A cover is needed over the top of a lifting column's bellows, round the foot of the robot arm that stands there, to keep dust and fingers out. From its underside and the arm's axis, with y to the rear, it rests on a plate with a 230 mm round boss, 3 mm high, on which the arm's foot (245 mm across) must stand freely; M5 threads lie at ±114 × ±129 mm; cable glands with M16 threads and 22 mm nuts sit at (−101, 92) and (−76, 117); the bellows, 244 × 274 mm, has its end frame 15 to 21 mm down; and at the rear an electronics drawer, 92 mm wide and starting 15.5 mm down, must slide out once the bellows is let down. Make it for 60 cells a year, handled by people indoors.

With only 3 mm of boss to hide under, the cover has to be thin sheet: 2 mm of 5052-H32 aluminium leaves 1 mm below the arm's foot. Its 231 mm hole clears the boss by 0.5 mm all round, and the foot covers the edge.

All four sides fold down to an outside height of 40 mm, well past the bellows' frame. The outside is 256 × 286 mm, which leaves 4 mm between skirt and bellows on each side. At this volume a folded blank needs no tool of its own.

The rear skirt has a notch 98 mm wide, 3 mm more than the drawer on either side. It begins 14 mm below the underside, 1.5 mm above the drawer, so once the bellows is let down, the electronics come out with the cover and the arm in place.

Screw and gland holes are cut with the outline. The piece is tumbled before painting, because hands meet its edges.

The part in CadQuery (millimetres):

```python
"""Hood. Drawn upside down: z = 0 is the outside of its top, the underside is at z = 2, and the rear is toward -y. It lies round the arm plate's boss; the notch in its rear skirt passes the board drawer"""

from math import cos, radians, sin
import cadquery as cq

CLEAR = {3: 3.4, 4: 4.5, 5: 5.5, 6: 6.6, 8: 9, 10: 11}
ARM_PLATE_T = 15
ARM_SEAT_D = 230
DRAWER_FRONT = 92
BELLOWS_SCREWS = (114, 129)
HOOD_L, HOOD_W, HOOD_H, HOOD_T = 256, 286, 40, 2
HOOD_WAYS, GLAND_M = ((-101, 92), (-76, 117)), 16  # arm cable and air hose
UP = (True, True, False)


def corners(x, y):
    return [(x, y), (-x, y), (-x, -y), (x, -y)]


def block(x0, x1, y0, y1, z0, z1):
    """A box between those planes."""
    return cq.Workplane("XY").box(x1 - x0, y1 - y0, z1 - z0, centered=False).translate((x0, y0, z0))


def flange(plane, side, edge, across, t, r, height):
    """A flange that folds up from the flat's edge on that side (1 or -1), with inside bend radius r."""
    outer = r + t
    s, c = sin(radians(45)), cos(radians(45))
    return (
        cq.Workplane(plane)
        .moveTo(side * edge, 0)
        .threePointArc((side * (edge + outer * s), outer - outer * c), (side * (edge + outer), outer))
        .lineTo(side * (edge + outer), height)
        .lineTo(side * (edge + r), height)
        .lineTo(side * (edge + r), outer)
        .threePointArc((side * (edge + r * s), outer - r * c), (side * edge, t))
        .close()
        .extrude(across / 2, both=True)
    )


def flipped(points):
    return [(x, -y) for x, y in points]


length, width = HOOD_L - 4 * HOOD_T, HOOD_W - 4 * HOOD_T
hood = cq.Workplane("XY").box(length, width, HOOD_T, centered=UP)
for side in (1, -1):
    hood = hood.union(flange("XZ", side, length / 2, width, HOOD_T, HOOD_T, HOOD_H))
    hood = hood.union(flange("YZ", side, width / 2, length, HOOD_T, HOOD_T, HOOD_H))

holes = [([(0, 0)], ARM_SEAT_D + 1), (corners(*BELLOWS_SCREWS), CLEAR[5]), (flipped(HOOD_WAYS), GLAND_M + 0.4)]
for points, d in holes:
    hood = hood.cut(cq.Workplane("XY").pushPoints(points).circle(d / 2).extrude(HOOD_T))

hood = hood.cut(block(-DRAWER_FRONT / 2 - 3, DRAWER_FRONT / 2 + 3, -HOOD_W / 2, 0, HOOD_T + ARM_PLATE_T - 1, HOOD_H))

result = hood
```
